On top of a processor cooler this part carries a display board and a translucent lid, at up to 70 °C and with only finger loads. From the middle of the top fin's face, the fins offer two 5.0 mm collars, 18 mm deep, 38.5 mm left and right; eight 6 mm tube tips rise 1.3 mm, at 27.5 and 49.5 mm to the sides and 7.5 mm front and back; and seven 1.3 mm cores on a 2 mm pitch go down 18.6 mm in front. The board (100 × 41 × 1 mm) has 3.2 mm holes over the collars for 2.9 × 16 tapping screws, and the lid (121 × 46 mm) shines along both long sides from 1.5 mm up, has its underside at 7.5 mm over the corners and 4.65 mm at the middle of the ends, and offers inside ledges 52.5 mm out, 8 mm wide, with their tops at 7.05 mm; 200,000 a year.

The long sides must stay open for light, so the housing is a 1.5 mm floor with four corner posts and two low end walls, moulded in ABS. The end walls are set back and carry a grid of shallow dimples. These are sunk 0.3 mm across the mould's opening, so the mould needs a slide at each end, drawn outwards between the posts.

Two pegs, 10 mm long, go into the fins' collars. They taper from 5.09 mm at the floor to 4.92 mm at the tip, so they enter freely and grip at the end of the push. Their tips are slit for 5 mm, and the bore narrows from 2.3 to 1.9 mm: the board's screws spread them, as in a wall plug. One pair of screws thus holds both board and housing. Standoffs 3.2 mm high lift the board over the tube tips, which sit in 7 mm holes.

At each end a 6 mm wide hook snaps over the lid's ledge with a 0.4 mm barb. Bending 5.6 mm of a 1.1 mm root by that much strains it 1.5 × 1.1 × 0.4 / 5.6² = 2.1%, once. The floor is open beneath each barb, so mould steel can form its underside.

The part in FreeCAD (millimetres):

```python
"""Cover housing."""

import math
import FreeCAD as App
import Part
from FreeCAD import Vector

DRAFT = 0.5
LEG_Y, INNER_X, OUTER_X = 7.5, 27.5, 49.5
LEGS = [(sx * x, sy * LEG_Y) for x in (INNER_X, OUTER_X) for sx in (-1, 1) for sy in (-1, 1)]
FIN_Y = 23
FIX_X, SOCKET_D = 38.5, 5  # the top fins have two more collars, which hold the cover
COVER_L = 121
COVER_W = 2 * FIN_Y
COVER_WALL = 1.5
END_X = 55.5
END_H = 4.5
POST_H = 7.5
POST_Y = 20
POST_T = 1.3
CORNER_R = 0.8
DIMPLE, DIMPLE_DEEP, DIMPLE_PITCH, DIMPLES, DIMPLE_Z = 1, 0.3, (1.6, 1.35), (24, 2), 2.4
HOOK_X, HOOK_W, HOOK_T, HOOK_WINDOW, BARB, BARB_Z, BARB_H = 52.5, 6, 1, 1.3, 0.4, 7.1, 1.2
STANDOFF_D, STANDOFF_H, TIP_HOLE = 6.4, 3.2, 7
PEG_L, PEG_GRIP, PEG_BORE, PEG_NECK = 10, 0.09, 2.3, 1.9  # two pegs are pressed into the fins' collars
SLIT_W, SLIT_L = 1.2, 5  # and the cover's screws spread their split ends, as in wall plugs
OUTLET = (14, 2.6)
OUTLET_Y = -18.6

x, y = COVER_L / 2, COVER_W / 2
X_AXIS, Y_AXIS, Z_AXIS = Vector(1, 0, 0), Vector(0, 1, 0), Vector(0, 0, 1)
slope = math.tan(math.radians(DRAFT))


def prism(points, direction):
    return Part.Face(Part.makePolygon(points + points[:1])).extrude(direction)


def rectangle(cx, length, width, z):
    x0, x1, w = cx - length / 2, cx + length / 2, width / 2
    return Part.makePolygon([Vector(x0, -w, z), Vector(x1, -w, z), Vector(x1, w, z),
                             Vector(x0, w, z), Vector(x0, -w, z)])


# half of the floor; the end's features are mirrored
recess = Part.makeBox(x, 2 * POST_Y, COVER_WALL, Vector(END_X, -POST_Y, 0))
housing = Part.makeBox(x, COVER_W, COVER_WALL, Vector(0, -y, 0))
corners = [e for e in housing.Edges if e.BoundBox.ZLength > 1 and e.BoundBox.XMin > x / 2]
housing = housing.makeFillet(CORNER_R, corners).cut(recess)

# L-shaped post, with draft on all its sides
post_x = END_X - COVER_WALL
rise = POST_H - COVER_WALL
lean = rise * slope
post = Part.makeWedge(post_x, 0, -y, lean - y, post_x + lean,
                      x, rise, -POST_Y, -POST_Y - lean, x - lean)
post.rotate(Vector(0, 0, 0), X_AXIS, 90)
post.translate(Vector(0, 0, COVER_WALL))

# its rounded outer corner
corner = Vector(x - CORNER_R, y - CORNER_R, COVER_WALL)
post = post.cut(Part.makeBox(2 * CORNER_R, 2 * CORNER_R, rise, corner))
post = post.fuse(Part.makeCone(CORNER_R, CORNER_R - lean, rise, corner, Z_AXIS, 90))

# its inner corner, which is sharp at the floor and rounded at the top
inner_x, inner_y = x - POST_T, POST_Y + POST_T
notch_x = prism(
    [Vector(post_x - 1, inner_y, COVER_WALL), Vector(inner_x, inner_y, COVER_WALL),
     Vector(inner_x + lean, inner_y, POST_H), Vector(post_x - 1, inner_y, POST_H)],
    Vector(0, y + 1 - inner_y, 0),
)
notch_y = prism(
    [Vector(post_x - 1, inner_y, COVER_WALL), Vector(post_x - 1, y + 1, COVER_WALL),
     Vector(post_x - 1, y + 1, POST_H), Vector(post_x - 1, inner_y - lean, POST_H)],
    Vector(inner_x - post_x + 1, 0, 0),
)
notch_corner = Part.makeCone(0, lean, rise, Vector(inner_x, inner_y, COVER_WALL), Z_AXIS, 90)
notch_corner.rotate(Vector(inner_x, inner_y, 0), Z_AXIS, -90)
post = post.cut(notch_x).cut(notch_y).cut(notch_corner).removeSplitter()
housing = housing.fuse(post).fuse(post.mirror(Vector(0, 0, 0), Y_AXIS))

# recessed end wall with its dimples
wall_y = POST_Y + POST_T / 2
end_wall = prism(
    [Vector(END_X - COVER_WALL, -wall_y, COVER_WALL), Vector(END_X, -wall_y, COVER_WALL),
     Vector(END_X, -wall_y, END_H), Vector(END_X - COVER_WALL + 0.15, -wall_y, END_H)],
    Vector(0, 2 * wall_y, 0),
)
dimples = [
    Part.makeBox(DIMPLE_DEEP, DIMPLE, DIMPLE, Vector(
        END_X - DIMPLE_DEEP,
        (i - (DIMPLES[0] - 1) / 2) * DIMPLE_PITCH[0] - DIMPLE / 2,
        DIMPLE_Z + (j - (DIMPLES[1] - 1) / 2) * DIMPLE_PITCH[1] - DIMPLE / 2,
    ))
    for i in range(DIMPLES[0])
    for j in range(DIMPLES[1])
]
housing = housing.fuse(end_wall).removeSplitter().cut(Part.makeCompound(dimples))

# snap hook, beside a window in the floor
hook = Part.makeLoft([
    rectangle(HOOK_X - (HOOK_T + 0.3) / 2, HOOK_T + 0.1, HOOK_W + 0.3, COVER_WALL),
    rectangle(HOOK_X - HOOK_T / 2, HOOK_T, HOOK_W, BARB_Z),
], True)
barb = prism(
    [Vector(HOOK_X - HOOK_T, -HOOK_W / 2, BARB_Z),
     Vector(HOOK_X + BARB, -HOOK_W / 2, BARB_Z),
     Vector(HOOK_X + BARB, -HOOK_W / 2, BARB_Z + 0.3),
     Vector(HOOK_X - 0.2, -HOOK_W / 2, BARB_Z + BARB_H),
     Vector(HOOK_X - HOOK_T + 0.1, -HOOK_W / 2, BARB_Z + BARB_H)],
    Vector(0, HOOK_W, 0),
)
window = Part.makeBox(HOOK_WINDOW, HOOK_W, COVER_WALL, Vector(HOOK_X - 0.1, -HOOK_W / 2, 0))
housing = housing.fuse(hook).fuse(barb).cut(window)

standoff = Part.makeCylinder(STANDOFF_D / 2, STANDOFF_H, Vector(FIX_X, 0, 0))
root = (SOCKET_D + PEG_GRIP) / 2
peg_end = Vector(FIX_X, 0, -PEG_L)
peg = Part.makeCone(root - PEG_L * slope, root, PEG_L, peg_end)
bore = Part.makeCone(PEG_NECK / 2, PEG_BORE / 2, PEG_L + STANDOFF_H, peg_end)
slit_x = FIX_X - STANDOFF_D / 2
slit_top = SLIT_W / 2 - SLIT_L * slope
slit = prism(
    [Vector(slit_x, -SLIT_W / 2, -PEG_L), Vector(slit_x, SLIT_W / 2, -PEG_L),
     Vector(slit_x, slit_top, SLIT_L - PEG_L), Vector(slit_x, -slit_top, SLIT_L - PEG_L)],
    Vector(STANDOFF_D, 0, 0),
)
housing = housing.fuse(standoff).fuse(peg).cut(bore).cut(slit)

housing = housing.fuse(housing.mirror(Vector(0, 0, 0), X_AXIS)).removeSplitter()

tip_holes = Part.makeCompound(
    [Part.makeCylinder(TIP_HOLE / 2, COVER_WALL, Vector(px, py, 0)) for px, py in LEGS]
)
# way out for the leads
outlet = Part.makeBox(*OUTLET, COVER_WALL, Vector(-OUTLET[0] / 2, OUTLET_Y - OUTLET[1] / 2, 0))
outlet = outlet.makeFillet(1, [e for e in outlet.Edges if e.BoundBox.ZLength > 1])
result = housing.cut(tip_holes).cut(outlet)
Part.show(result)
```
